A pair of these skids carries the front of a small indoor robot and slides on tables, over 2 mm edges, in both directions; x is measured forward from the deck's rear edge and z up from the floor. The 3 mm deck has its underside at z 31.25, its front edge at x 120 and two slots 3.2 mm wide for each skid, at x 92.2 to 104.1 and 108.9 to 115.1; above it a circuit board's front notch, 3.4 mm wide with its floor at x 92.1, needs locating, and a connector with its underside at z 44.85, x 91.3 to 104.3, needs holding up against 19 N on each skid. The floor contact must lie ahead of push buttons at x 117 and takes about 9 N, and 1,000 are needed a year.

All the work happens in one plane, so the skid is a single outline laser-cut from 3 mm plywood, with the face grain along its tenons.

It rakes forward from the deck to touch the floor at x 132, 15 mm past the buttons. The sole is R20 between 30° ramps. A 2 mm edge meets the round part, at 26°, whichever way the robot runs. Toe and heel are rounded to R3.

The front tenon, 6 mm long, ends flush with the deck. The rear one, 11.7 mm long, continues as a post to z 44.85. There it fills the board's notch with 0.2 mm play and bears under the connector. The two loads try to turn the skid about its front shoulder with about 410 N mm. The rear tenon's glue resists with 19 N over 70 mm², or 0.3 MPa. Chamfers of 0.5 mm lead both tenons in.

The model, in CadQuery:

```python
"""Skid."""

from math import cos, radians, tan
import cadquery as cq

WHEEL_D = 40
BOX_W = 22.5
AXLE_Z = WHEEL_D / 2
PLATE_L = 120
PLATE_T = 3
PLATE_Z = AXLE_Z + BOX_W / 2
DECK_Z = PLATE_Z + PLATE_T
STANDOFF_H = 9
BOARD_T = 1.6
BOARD_Z = DECK_Z + STANDOFF_H
PARTS_Z = BOARD_Z + BOARD_T
SKID_X = 132
SOLE_R, RAMP_ANGLE, TOE_L, TOE_R, HEEL_X = 20, 30, 14, 3, 87  # the sole rides over a 2 mm edge both ways
POST_X, TENON_X = (92.3, 104), (109, 115)  # the post is the rear tenon; it goes on up to locate the board and carry the edge connector
TENON_CHAMFER = 0.5


def make_skid():
    """A raked runner from the side; the origin is where its sole touches the floor."""
    slope, heel = tan(radians(RAMP_ANGLE)), HEEL_X - SKID_X
    keel = SOLE_R - SOLE_R / cos(radians(RAMP_ANGLE))  # where the two ramps would meet
    corners = {(0, keel): SOLE_R, (TOE_L, keel + TOE_L * slope): TOE_R, (heel, keel - heel * slope): TOE_R}
    side = (
        cq.Workplane("XY")
        .polyline([(0, keel), (TOE_L, keel + TOE_L * slope), (PLATE_L - SKID_X, PLATE_Z), (heel, PLATE_Z), (heel, keel - heel * slope)])
        .close()
        .extrude(PLATE_T)
    )
    for (x, y), radius in corners.items():
        side = side.edges(cq.selectors.NearestToPointSelector((x, y, PLATE_T / 2))).fillet(radius)
    for (x0, x1), top in ((TENON_X, DECK_Z), (POST_X, PARTS_Z)):
        tenon = (
            cq.Workplane("XY", origin=(x0 - SKID_X, PLATE_Z, 0))
            .box(x1 - x0, top - PLATE_Z, PLATE_T, centered=False)
            .edges("|Z and >Y")
            .chamfer(TENON_CHAMFER)
        )
        side = side.union(tenon)
    return side


result = make_skid()
```
